The middle of a combat robot's wheel: rubber is moulded round it, and it bolts to a metal hub. Axial positions are from the wheel's inner face.

- Hub: a flange 20 mm across from 0 to 5 mm, with three M2.5 threads on a 15 mm circle. Its 9 mm barrel goes on to 11.7 mm; a washer and screw head on its end reach 14.2 mm.
- Screws: M2.5 x 10, heads 4.5 mm across, from outside.
- Tyre: 65 mm outside, 15 mm wide.
- Peak torque is 0.5 N m, and the tyre mustn't tear off when hit from the side. Don't count on the rubber sticking.
- A spare wheel should fit on the left or right, either face outward.
- Six a year, as light as practical.

If the rubber may not stick, it has to be locked in by shape. The core has a 24 mm barrel and, at mid-width, a rib 40 mm across and 4 mm thick with six 5 mm holes. Rubber flows through them and joins both halves of the tyre. At 0.5 N m the six plugs carry 32 N over 118 mm², or 0.3 MPa.

Both faces have the same cup, 20.4 mm across and 5 mm deep, so the wheel fits either way round: one cup takes the hub's flange, the other hides the screw heads. A 5 mm web stays between them, which leaves an M2.5 x 10 screw 5 mm for the hub.

Two cups and a rib would need supports in most printing; in PA12 powder they need none. The wall round the cups is 1.8 mm. The screw holes are 2.9 mm and the hub's seat has 0.2 mm of play all round, for the print's scatter.

The model, in FreeCAD:

```python
"""Wheel core. Both sides are alike, so the wheel goes on either way round."""

import math
import FreeCAD as App
import Part
from FreeCAD import Vector

TYRE_W = 15
LEAD_IN = 0.3
BARREL_D, WHEEL_FLANGE_D, WHEEL_FLANGE_W, WHEEL_PCD = 9, 20, 5, 15
CORE_D, CORE_GAP, CORE_HOLE = 24, 0.2, 2.9  # its screws' holes are ISO 273 medium, for the print's scatter
RIB_D, RIB_T, RIB_PCD, RIB_HOLE, RIB_HOLES = 40, 4, 31, 5, 6  # the core's rib, through which the tyre is moulded


def polar(radius, angle, centre=(0, 0)):
    return (centre[0] + radius * math.cos(math.radians(angle)), centre[1] + radius * math.sin(math.radians(angle)))


def circle_of(pcd, count, start=0, centre=(0, 0)):
    return [polar(pcd / 2, start + 360 * k / count, centre) for k in range(count)]


WHEEL_HOLES = circle_of(WHEEL_PCD, 3, 90)


def core_body():
    """The core's barrel and pierced rib, round which the tyre is moulded."""
    barrel = Part.makeCylinder(CORE_D / 2, TYRE_W)
    z = (TYRE_W - RIB_T) / 2
    rib = Part.makeCylinder(RIB_D / 2, RIB_T, Vector(0, 0, z))
    body = barrel.fuse(rib).removeSplitter()
    for x, y in circle_of(RIB_PCD, RIB_HOLES):
        body = body.cut(Part.makeCylinder(RIB_HOLE / 2, RIB_T + 2, Vector(x, y, z - 1)))
    return body


core = core_body()
bore_r = BARREL_D / 2 + CORE_GAP
core = core.cut(Part.makeCylinder(bore_r, TYRE_W + 2, Vector(0, 0, -1)))

# flange recess on each side, with a 45 degree lead-in at the bore's mouth
for z, inward in ((WHEEL_FLANGE_W, 1), (TYRE_W - WHEEL_FLANGE_W, -1)):
    floor = Vector(0, 0, z)
    core = core.cut(Part.makeCylinder(WHEEL_FLANGE_D / 2 + CORE_GAP, WHEEL_FLANGE_W, floor, Vector(0, 0, -inward)))
    mouth_r = bore_r + LEAD_IN
    core = core.cut(Part.makeCone(mouth_r, 0, mouth_r, floor, Vector(0, 0, inward)))

for x, y in WHEEL_HOLES:
    core = core.cut(Part.makeCylinder(CORE_HOLE / 2, TYRE_W + 2, Vector(x, y, -1)))

result = core.removeSplitter()
Part.show(result)
```
